This is the lower section of a corner post in a rolling garment rack, 901.8 mm long between the flanges of two pressed-in plugs; their knurled shanks are 23.06 mm across, 30 mm long at the foot and 20 mm at the top. Plastic shelf sleeves with a 24.94 mm bore must lock at 32 heights, 25.4 mm apart, the first 91 mm above the lower end, each by an inner bead of 1 mm radius that stands 0.25 mm proud, and the owner must be able to count the heights. It sees up to 34 N·m of bending (an estimate) in dry rooms, should look bright, and is needed 120,000 times a year from a shop whose lathes take 500 mm and which can't roll a form into long tube.

The sleeves fix the outside at 25 mm, so I take stock S235 tube with a 1.2 mm wall, sawn, reamed and nickel-chromed.

Each height gets a round ring groove of 1.25 mm radius, 0.35 mm deep, which clears the bead. The section is too long for the lathe and can't be rolled, so the grooves are plunge-ground. They leave 0.85 mm of wall. With a notch factor of 2.6 on the full tube, still to be tested, 34,000 N·mm / 510 mm³ x 2.6 = 173 MPa, against a yield of 235. The handbook factor for a shallow groove, 1 + 2 x √(0.35 / 1.25) = 2.06, goes with the thinner wall under it and passes too: 34,000 N·mm / 355 mm³ x 2.06 = 197 MPa.

Every seventh groove has a second one 4.5 mm above it as a counting mark, which makes 36 in all.

Both ends are reamed to 23 mm, 1 mm deeper than their plugs, so the flanges seat first. This cleans up the 22.6 mm bore and grips each plug by 0.06 mm. A 0.3 mm chamfer leads the plug in. No groove lies over a seat, where the wall is down to 1 mm.

The model, in CadQuery:

```python
"""Lower post."""

import cadquery as cq

TUBE_D, TUBE_WALL = 25, 1.2
TUBE_BORE = TUBE_D - 2 * TUBE_WALL
GROOVE_PITCH, GROOVE_R, GROOVE_DEPTH = 25.4, 1.25, 0.35  # round and shallow; ground in instead of rolled
FIRST_GROOVE_Z = 190  # groove 0
MARK_EVERY, MARK_ABOVE = 7, 4.5  # every seventh groove is doubled as a counting mark
SHELF_GROOVES = (0, 14, 67)
SEAM_GROOVE = 32  # two sections a post; the chamfers of their plugs make this groove
SEAT_D, SEAT_LEAD, SEAT_SPARE = 23, 0.3, 1  # cleans up the widest stock bore
INSERT_L = 30
INSERT_FLANGE = 3
JOINT_L = 20
JOINT_FLANGE = 2
CAP_WALL = 2
CAP_SKIRT = 10
SLEEVE_SHOWS = 6
BEAD_Z = 28
COLLAR_L = 40
CASTOR_H = 96


def groove_z(n):
    return FIRST_GROOVE_Z + n * GROOVE_PITCH


def collar_z(n):
    return groove_z(n) - BEAD_Z + SLEEVE_SHOWS


SEAM_Z, TOP_Z = groove_z(SEAM_GROOVE), collar_z(SHELF_GROOVES[-1]) + COLLAR_L - CAP_WALL
POST_ENDS = [(CASTOR_H + INSERT_FLANGE, SEAM_Z - JOINT_FLANGE), (SEAM_Z + JOINT_FLANGE, TOP_Z)]
POST_SEATS = [(INSERT_L, JOINT_L), (JOINT_L, CAP_SKIRT)]  # lengths of the plugs at each section's foot and top


def post_length(section):
    low, high = POST_ENDS[section]
    return high - low


def post_grooves(section):
    """Grooves and counting marks, from the section's lower end."""
    low, high = POST_ENDS[section]
    heights = [groove_z(n) for n in range(SHELF_GROOVES[-1] + 1)]
    heights += [groove_z(n) + MARK_ABOVE for n in range(MARK_EVERY - 1, SHELF_GROOVES[-1], MARK_EVERY)]
    return sorted(z - low for z in heights if low < z < high)


def make_tube(length, seats):
    """Along z, with a seat for a plug of that length at its lower and its upper end."""
    tube = cq.Workplane("XY").circle(TUBE_D / 2).circle(TUBE_BORE / 2).extrude(length)
    for end, plug in zip(("<Z", ">Z"), seats):
        tube = tube.faces(end).workplane().hole(SEAT_D, plug + SEAT_SPARE)
    return tube.faces("<Z or >Z").edges(cq.selectors.RadiusNthSelector(0)).chamfer(SEAT_LEAD)


section = 0

grooves = (
    cq.Workplane("XZ")
    .pushPoints([(TUBE_D / 2 - GROOVE_DEPTH + GROOVE_R, z) for z in post_grooves(section)])
    .circle(GROOVE_R)
    .revolve(360, (0, 0, 0), (0, 1, 0))
)
post = make_tube(post_length(section), POST_SEATS[section]).cut(grooves)

result = post
```
